Each of two posts under a toy car's solar panel needs a head to which the panel can be stuck.

- Post: 5 x 5 mm, its size scattering by up to 0.2. A 2.3 x 10 mm screw from above, with a head 4.4 x 1.85 mm, needs 8.5 mm of thread in it.
- The panel's flat back is stuck on top with foam tape, 38 x 9 mm, over the screw.
- A press on the panel's edge brings 530 N mm along the car, and the tape must not peel.
- Before it is fitted, the part also serves as a 1.2 mm gauge between a rail's outer face and a sleeve. It goes over a 2.0 mm axle from below. A flange lies 3 mm above the axle's centre, and the sleeve is 4.4 mm across; its 6 mm collar is at the outer end, away from the gauge.
- The panel is 110 mm long, and the drive below should stay in view.
- 40,000 a year.

Peeling decides the length. A top of 40 x 10 mm spreads 530 N mm to about 0.24 MPa at the ends of the tape; tape no longer than the 8.4 mm boss round the post would see some twenty times that. Two ribs, deepest at the middle, stiffen the 2 mm plate.

Below, the post enters a pocket 4 mm deep and 5.2 mm square. The screw clamps it through a 1.5 mm floor, and its head sinks into a well 2 mm deep, clear of the tape.

The gauge is a fork at one end, 1.2 mm thick, with a 2.2 mm slot. On the axle its tip stands 2.4 mm past the centre, below the flange, and the thicker plate starts 3.6 mm below it, clear of the sleeve. It is moulded in ABS, so the fork adds no part to the kit.

The part in CadQuery (millimetres):

```python
"""Panel seat. It caps a post, and gives the foam tape a face long enough not to peel. Its top is z = 0"""

import cadquery as cq

WALL = 2
DRAFT = 0.5  # degrees, on the boss, the ribs and the pocket
LEAD_IN = 0.3
ROOT_R = 0.5  # in the mouldings' inside corners
BEARING_D = 2.2  # the width of the fork's slot, which goes over a 2.0 axle
STRIP_R = 1
STRIP_DRAFT = 2
END_PLAY = 1.2  # of each axle; the far sleeve is pushed home on the fork of a panel seat, which is so thick
POST_SIDE, POST_R = 5, 0.4
POST_CLEAR_D = 2.5
POCKET_DEPTH, POCKET_FLOOR = 4, 1.5
POCKET_PLAY = 0.2  # at the floor, for the scatter of the extruded post
SEAT_LEN, SEAT_W, SEAT_BOSS, SEAT_BEVEL, SEAT_RIB, SEAT_RIB_H = 40, 10, 8.4, 0.7, 1.3, 6
SEAT_WELL_D, SEAT_WELL_DEPTH = 4.8, 2  # for the screw's head
FORK_LEN, FORK_W, FORK_DEPTH = 6, 8, 3.4
POCKET_SIDE = POST_SIDE + POCKET_PLAY
SEAT_DROP = SEAT_WELL_DEPTH + POCKET_FLOOR
SEAT_H = SEAT_DROP + POCKET_DEPTH


def post_pocket():
    """The room for a post's end, from its floor at z = 0, with a lead-in at its mouth."""
    return (
        cq.Workplane("XY")
        .placeSketch(cq.Sketch().rect(POCKET_SIDE, POCKET_SIDE).vertices().fillet(POST_R))
        .extrude(POCKET_DEPTH - LEAD_IN, taper=-DRAFT)
        .faces(">Z")
        .wires()
        .toPending()
        .extrude(LEAD_IN, taper=-45)
    )


ribs = (
    cq.Sketch()
    .rect(SEAT_BOSS, SEAT_BOSS)
    .push([(0, -(SEAT_BOSS - SEAT_RIB) / 2), (0, (SEAT_BOSS - SEAT_RIB) / 2)])
    .rect(SEAT_LEN - 2 * WALL, SEAT_RIB)
    .reset()
    .clean()
    .vertices(cq.selectors.BoxSelector((-SEAT_BOSS, -SEAT_BOSS, -1), (SEAT_BOSS, SEAT_BOSS, 1)))
    .fillet(ROOT_R)
)
outline = (
    cq.Workplane("XZ")
    .polyline([(0, -SEAT_H), (SEAT_BOSS / 2, -SEAT_H), (SEAT_BOSS / 2 + ROOT_R, -SEAT_RIB_H), (SEAT_LEN / 2, -WALL),
               (SEAT_LEN / 2, 0), (0, 0)])
    .mirrorY()
    .extrude(SEAT_W, both=True)
)
bevels = cq.Workplane("XY").box(2 * SEAT_LEN, SEAT_BOSS, 2 * SEAT_H).edges("|X").chamfer(SEAT_BEVEL)
strip = (
    cq.Workplane("XY")
    .placeSketch(cq.Sketch().rect(SEAT_LEN, SEAT_W).vertices().fillet(STRIP_R))
    .extrude(-WALL, taper=STRIP_DRAFT)
)

# Before the seat is fitted, this fork is the feeler between a rail and a sleeve
fork = (
    cq.Workplane("XY", origin=(-SEAT_LEN / 2, 0, 0))
    .placeSketch(
        cq.Sketch()
        .rect(2 * FORK_LEN, FORK_W)
        .vertices()
        .fillet(STRIP_R)
        .reset()
        .push([(-FORK_LEN, 0)])
        .slot(2 * FORK_DEPTH - BEARING_D, BEARING_D, mode="s")
    )
    .extrude(-END_PLAY, taper=STRIP_DRAFT)
)

seat = (
    cq.Workplane("XY")
    .placeSketch(ribs)
    .extrude(-SEAT_H, taper=DRAFT)
    .intersect(outline)
    .intersect(bevels)
    .union(strip)
    .union(fork)
    .cut(post_pocket().rotate((0, 0, 0), (1, 0, 0), 180).translate((0, 0, -SEAT_DROP)))
    .pushPoints([(0, 0)])
    .cboreHole(POST_CLEAR_D, SEAT_WELL_D, SEAT_WELL_DEPTH)
)

result = seat
```
